On a labeling machine, an arm shoots out and back by 400 mm at up to 600 mm/s. A cable chain above it must follow, and this piece connects the two. We build 100 a year.

Take the arm's front face, its horizontal centreline and the point midway between its two threads as the datum.

- Arm: 10 mm thick, 32 mm high. Two M4 threads, 18 mm apart, lie 8 mm above the centreline.
- A guide rail on the same face ends 19 mm to the rear of the datum.
- The chain's end bracket stands on a level surface 112.4 mm above the centreline. Its foot is 20 × 34 mm, and its two M3 screws come from above, 4 mm forward of the datum, 6 and 32 mm behind the arm's front face.
- The chain pulls with up to 10 N along the stroke, at its end pin, 9.5 mm above that surface.
- The piece works in the open beside the operator.

An upright leg and a level shelf are all this takes, so it is one laser-cut strip with a single fold. The leg lies on the arm's front face with two M4 clearance holes. The shelf reaches back over the arm and under the whole chain foot, 42 mm from the leg's front. Only the foot's first 2 mm lie over the bend's rounding, with a gap of up to 0.25 mm. The front M3 thread begins just 0.5 mm from the bend, so both M3 holes are drilled 2.5 mm and tapped after folding; cut before, the front one would be pulled out of shape.

The strip is 32 mm wide, which keeps it 3 mm clear of the guide rail's end. That width lies along the stroke, the direction of the pull. With 10 N acting 114 mm above the screws, the stress across the two screw holes is only about 2 MPa.

So the threads, not the load, set the thickness. At 4 mm the shelf holds eight turns of M3, and the chain's screws go straight in from above without nuts. The inside bend radius is also 4 mm.

Stainless 304, tumbled and passivated, needs no paint that the chain could rub off.

Left square, the strip's four corners would pass the operator at up to 600 mm/s. Tumbling only breaks their edges, so the corners are cut to a 5 mm radius. The chain's foot still lies within the shelf's outline.

The model, in CadQuery:

```python
"""Tow bracket. x runs forward, the way the arm shoots out, y from the arm's front face to its back, z up; the brief's datum is at (34, 60, 0)."""

import cadquery as cq

SIDES = (-1, 1)
CLEAR = {3: 3.4, 4: 4.5, 5: 5.5, 6: 6.6, 8: 9}
SHEET = 1.5
BEAM_Y = 32
BEAM_T = 12
BEAM_STEP_Z = 21
GUIDE_H = 16
ARM_Y = BEAM_Y + BEAM_T + GUIDE_H
LINK = 20
LINKS = 34
LOWER_LINKS = 10
BEND_LINKS = 7
CHAIN_X = -124
CHAIN_Y = 79
LINK_TURN = 180 / BEND_LINKS
CHAIN_END_X = 22
CHAIN_END_HOLES = 26
CHAIN_END_H = 19
CHAIN_Z = BEAM_STEP_Z + SHEET + CHAIN_END_H / 2
TOW_X, TOW_W, TOW_T, TOW_HOLES, TOW_SCREW_Z, TOW_FLANGE, TOW_R = 34, 32, 4, 18, 8, 42, 5


def link_angle(pin, out=0):
    """How far the chain is bent at a pin, counted from its fixed end, with the arm so far out."""
    place = pin - LOWER_LINKS + out / (2 * LINK)
    return LINK_TURN * max(0, min(1, place + 0.5, BEND_LINKS + 0.5 - place))


def chain_places():
    places = [cq.Location((CHAIN_X, CHAIN_Y, CHAIN_Z), (0, 1, 0), 180)]
    for pin in range(1, LINKS + 1):
        places.append(places[-1] * cq.Location((LINK, 0, 0), (0, 1, 0), link_angle(pin)))
    return places


CHAIN = chain_places()
end_x, _, end_z = CHAIN[-1].toTuple()[0]
TOW_TOP = end_z - CHAIN_END_H / 2
MOVING_END_SCREWS = [(end_x + CHAIN_END_X, CHAIN_Y + s * CHAIN_END_HOLES / 2) for s in SIDES]

front = ARM_Y - TOW_T
bracket = (
    cq.Workplane("YZ", origin=(TOW_X, 0, 0))
    .polyline([
        (front + TOW_FLANGE, TOW_TOP),
        (front, TOW_TOP),
        (front, 0),
        (ARM_Y, 0),
        (ARM_Y, TOW_TOP - TOW_T),
        (front + TOW_FLANGE, TOW_TOP - TOW_T),
    ])
    .close()
    .extrude(TOW_W / 2, both=True)
)

# bent to an inside radius of one thickness
bracket = bracket.edges("|X and <Y and >Z").fillet(2 * TOW_T)
bracket = bracket.edges(cq.selectors.NearestToPointSelector((TOW_X, ARM_Y, TOW_TOP - TOW_T))).fillet(TOW_T)

bracket = bracket.edges("(|Y and <Z) or (|Z and >Y)").fillet(TOW_R)  # they pass the operator

bracket = (
    bracket
    .copyWorkplane(cq.Workplane("XZ", origin=(TOW_X, front, TOW_SCREW_Z)))
    .rarray(TOW_HOLES, 1, 2, 1)
    .hole(CLEAR[4], TOW_T)
    .copyWorkplane(cq.Workplane("XY", origin=(0, 0, TOW_TOP)))
    .pushPoints(MOVING_END_SCREWS)
    .hole(3, TOW_T)
)

result = bracket
```
